Tray of a sliding fibre panel, 4,000 a year. It carries 20 N and opens 190 mm. Measure x from the centre, y back from the faceplate's front, z up from the housing's underside.

- Runners lie outside our sides at x ±206.6 and under our floor at z 2. Their 4 mm pegs sit at y 23, 153 and 283, z 8.5; the outer ones shift 0.8 mm with temperature. Open, 100 mm of runner must remain behind y 1.5.
- Faceplate: back at y 1.5, M3 screws at x ±200, z 8.8 and 34.8.
- Latch bolts, 15 high, pass outward at z 21.8, up to y 9.5.
- Rear wall: back at y 238. Cables pass it through inlets at x ±78 and glands at x ±147 and ±178, and are tied on both sides of it.
- Cassettes: M4 at x ±75, y 141.
- Anchor posts: x ±193, y 171, with M4 screws from below, heads 2.2 high. The housing's floor is at z 1.
- Cover: underside z 42.6.
- One M4 earth point near the tail.

The guided length sets the tray's length. With 190 mm of travel, a floor that runs on behind the rear wall to y 295 leaves 103 mm of runner in the housing. The sides slope down along this shelf.

It is 1.0 mm DC01, turret-punched so that bridges and dimples are formed with the holes, then folded. Seven bridges, 25 x 7 mm and 3.5 mm high, take cable ties: three inside and four on the shelf.

Under each anchor post the floor rises in a 2 mm dimple. On a flat floor the 2.2 mm screw head would hit the housing, 1 mm below; here it clears by 0.8 mm.

Each side folds into two front tabs with 4.2 mm holes for clinch nuts, and a 16 mm notch between them passes the latch bolt. A 7.5 mm lip stiffens the floor's front edge. The outer peg holes are 6 mm slots, so the runners can shrink.

CAD program (CadQuery, mm):

```python
"""Drawer."""

import cadquery as cq

HEIGHT = 43.6
MID = HEIGHT / 2
FRONT_T = 1.5  # faceplate
T = 1.0  # sheet of the housing and the drawer
M4_CLEAR = 4.5
STUD_D, CLINCH_D = 4.0, 4.2  # holes for self-clinching M4 studs and M3 nuts
PEG_HOLE = CLINCH_D
COVER_X = 211
BASE_X = COVER_X - T
RUNNER_Y = 11
RUNNER_T = 2
RUNNER_FOOT = 1
PEG_PITCH, PEG_Z, PEG_SLOT = 130, 8.5, 6  # the outer pegs lie in slots, so that the plastic can grow
SIDE_PLAY = 0.4
TOP_GAP = 1.2
DRAWER_X, DRAWER_Z, DRAWER_TOP = BASE_X - T - SIDE_PLAY - RUNNER_T, T + RUNNER_FOOT, HEIGHT - T - TOP_GAP
FLOOR, INSIDE_X = DRAWER_Z + T, DRAWER_X - T
WALL_Y, FRONT_LIP_X, FRONT_LIP_H = FRONT_T + 3 * T, 192, 7.5
REAR_Y, SHELF_END, SHELF_TOP = 238, 295, 8.5  # the shelf behind the rear wall stays in the housing and guides the open drawer
RUNNER_MID = (SHELF_END + RUNNER_Y) / 2
TAB_L, TAB_W = 12, 9.8  # tabs for the faceplate's screws
NOTCH_H, NOTCH_END = 16, 13  # the latch bolt passes here
BRIDGE_L, BRIDGE_W, BRIDGE_H = 25, 7, 3.5  # sheared from the floor with no slots beside them
BRIDGES = [(-165, 139, 90), (165, 139, 90), (0, 60, 0)]  # x, y, angle
SHELF_BRIDGE_Y = 275
CASSETTE_X = 75
CASSETTE_Y = 141
POST_X, POST_Y = 193, 171
DIMPLE_D, DIMPLE_H = 11, 2  # it takes the head of the post's screw
BOND_X, BOND_Y = 10, 280  # M4 stud for the earth lead
GLAND_XS = (147, 178)
INLET_X = 78
BRIDGES += [(s * x, SHELF_BRIDGE_Y, 90) for s in (-1, 1) for x in (INLET_X, sum(GLAND_XS) / 2)]
SCREW_X = 200
SCREW_DZ = 13


def folded(workplane, t, start, corner, end):
    """Section of a sheet whose outside follows the points, with one bend at the corner."""
    start, corner, end = cq.Vector(*start), cq.Vector(*corner), cq.Vector(*end)
    u = (start - corner).normalized() * t
    v = (end - corner).normalized() * t
    outline = [
        start, corner + u * 2, corner + v * 2, end,
        end + u, corner + u + v * 2, corner + u * 2 + v, start + v,
    ]
    p = [(q.x, q.y) for q in outline]
    return (
        workplane.moveTo(*p[0])
        .lineTo(*p[1])
        .tangentArcPoint(p[2], relative=False)
        .lineTo(*p[3])
        .lineTo(*p[4])
        .lineTo(*p[5])
        .tangentArcPoint(p[6], relative=False)
        .lineTo(*p[7])
        .close()
    )


def bridge(length, width, height):
    """The form of a strap that is sheared along both sides and pushed up."""
    return (
        cq.Workplane("XZ")
        .moveTo(-length / 2, 0)
        .lineTo(length / 2, 0)
        .lineTo(length / 2 - height, height)
        .lineTo(height - length / 2, height)
        .close()
        .extrude(width / 2, both=True)
    )


def emboss(sheet, form):
    """The sheet takes the form on top, and its hollow one thickness lower."""
    return sheet.union(form).cut(form.translate((0, 0, -T)))


# The right half: floor and side
drawer = folded(
    cq.Workplane("XZ", origin=(0, WALL_Y, 0)), T, (0, DRAWER_Z), (DRAWER_X, DRAWER_Z), (DRAWER_X, DRAWER_TOP)
).extrude(WALL_Y - SHELF_END)

# A lip stiffens the floor's front edge
drawer = drawer.union(
    folded(
        cq.Workplane("YZ"), T, (FRONT_T, DRAWER_Z + FRONT_LIP_H), (FRONT_T, DRAWER_Z), (WALL_Y, DRAWER_Z)
    ).extrude(FRONT_LIP_X)
)

# The side falls along the shelf, and takes the runner's pegs
side = cq.Workplane("YZ", origin=(INSIDE_X, 0, 0))
drawer = drawer.cut(
    side.moveTo(REAR_Y, DRAWER_TOP).lineTo(SHELF_END, SHELF_TOP).lineTo(SHELF_END, DRAWER_TOP).close().extrude(T)
)
drawer = drawer.cut(
    cq.Workplane("YZ", origin=(INSIDE_X, RUNNER_MID, PEG_Z))
    .circle(PEG_HOLE / 2)
    .pushPoints([(-PEG_PITCH, 0), (PEG_PITCH, 0)])
    .slot2D(PEG_SLOT, PEG_HOLE)
    .extrude(T)
)

# Two tabs take the faceplate's screws; the latch bolt passes between them
for s in (-1, 1):
    drawer = drawer.union(
        folded(
            cq.Workplane("XY", origin=(0, 0, MID + s * (NOTCH_H + TAB_W) / 2)),
            T,
            (DRAWER_X - TAB_L, FRONT_T),
            (DRAWER_X, FRONT_T),
            (DRAWER_X, NOTCH_END),
        ).extrude(TAB_W / 2, both=True)
    )
drawer = drawer.cut(
    cq.Workplane("ZX", origin=(SCREW_X, FRONT_T, MID))
    .pushPoints([(-SCREW_DZ, 0), (SCREW_DZ, 0)])
    .circle(CLINCH_D / 2)
    .extrude(T)
)
drawer = drawer.cut(cq.Workplane("XY", origin=(DRAWER_X, 0, MID)).box(2 * T, 2 * NOTCH_END, NOTCH_H))

# The anchor post stands on a dimple and is screwed on from below
dimple = cq.Workplane(obj=cq.Solid.makeCone(DIMPLE_D / 2 + DIMPLE_H, DIMPLE_D / 2, DIMPLE_H))
drawer = emboss(drawer, dimple.translate((POST_X, POST_Y, FLOOR)))
drawer = drawer.cut(
    cq.Workplane("XY")
    .moveTo(POST_X, POST_Y)
    .circle(M4_CLEAR / 2)
    .moveTo(CASSETTE_X, CASSETTE_Y)
    .circle(STUD_D / 2)
    .extrude(FLOOR + DIMPLE_H)
)

drawer = drawer.mirror("YZ", union=True)
drawer = drawer.cut(cq.Workplane("XY").moveTo(BOND_X, BOND_Y).circle(STUD_D / 2).extrude(FLOOR))

# Bridges for cable ties
for x, y, angle in BRIDGES:
    form = bridge(BRIDGE_L, BRIDGE_W, BRIDGE_H).rotate((0, 0, 0), (0, 0, 1), angle)
    drawer = emboss(drawer, form.translate((x, y, FLOOR)))

result = drawer
```
